Under a mobile robot's deck, a wheel bogie swings on a pin between two hanging plates. The outer plate needs bracing sideways; that is this part's job.

- The hanging plate is 8 mm thick and about 56 mm wide. Its outer face is the datum, y = 0. Its lower part is cranked toward the robot's rear, so the pin lies 45 mm behind the middle plane of the web described next.
- A cross web, 8 mm thick and in line with the plate's middle, passes above. Its underside is 148 mm above the pin.
- The web ends at y = 40, where a strip of the body stands. Nothing may reach past it.
- When the robot turns, the tyre scrubs, and the bogie pushes the plate outward at the pin with up to 350 N, many times an hour.
- Plate and web are mild steel and are welded into one chassis, which is coated afterwards.
- Two per robot, 600 a year.

Sideways, the hanging plate bends about its weak axis. Unbraced, the moment at the web is 350 N x 148 mm = 52 N m. On a section modulus of 56 x 8²/6 = 597 mm³ that is 87 MPa at a weld, again and again.

The gusset runs 94 mm down the plate and leaves only 54 mm of height free above the pin. With the crank's 45 mm, the pin is √(54² + 45²) = 70 mm from the gusset's toe. The moment there is 25 N m, or about 41 MPa, less than half as much.

It is a flat 8 mm plate of S235, as thick as the web it continues, so the two line up. It is 36 mm wide at the top, 4 mm short of the strip, and tapers to an 8 mm toe, because the moment falls toward the pin. An upright edge of 8 mm at the outer top corner avoids a thin tip that would burn away in welding. Laser cutting gives the whole shape.

The part in FreeCAD (millimetres):

```python
"""Hanger gusset.

x is the distance from the robot's middle and y the height above the floor.
The hanging plate's outer face, the brief's y = 0, lies at x = 188, and the pin at y = 46.
"""

import FreeCAD as App
import Part
from FreeCAD import Vector

WALL = 3
SLOT_HIGH = 217
HEAVY = 8
DECK_Z = SLOT_HIGH + WALL
WHEEL_D = 200
AXLE_Z = WHEEL_D / 2
HANGER_Y = 180
CROSS_WEB_H = 26


def outline(points, z):
    """A closed face through (x, y) at height z."""
    corners = [Vector(x, y, z) for x, y in points]
    return Part.Face(Part.makePolygon(corners + corners[:1]))


root, top = HANGER_Y + HEAVY, DECK_Z - CROSS_WEB_H
profile = outline([(root, top), (root, AXLE_Z), (root + 8, AXLE_Z), (root + 36, top - 8), (root + 36, top)], -HEAVY / 2)
gusset = profile.extrude(Vector(0, 0, HEAVY))

result = gusset
Part.show(result)
```
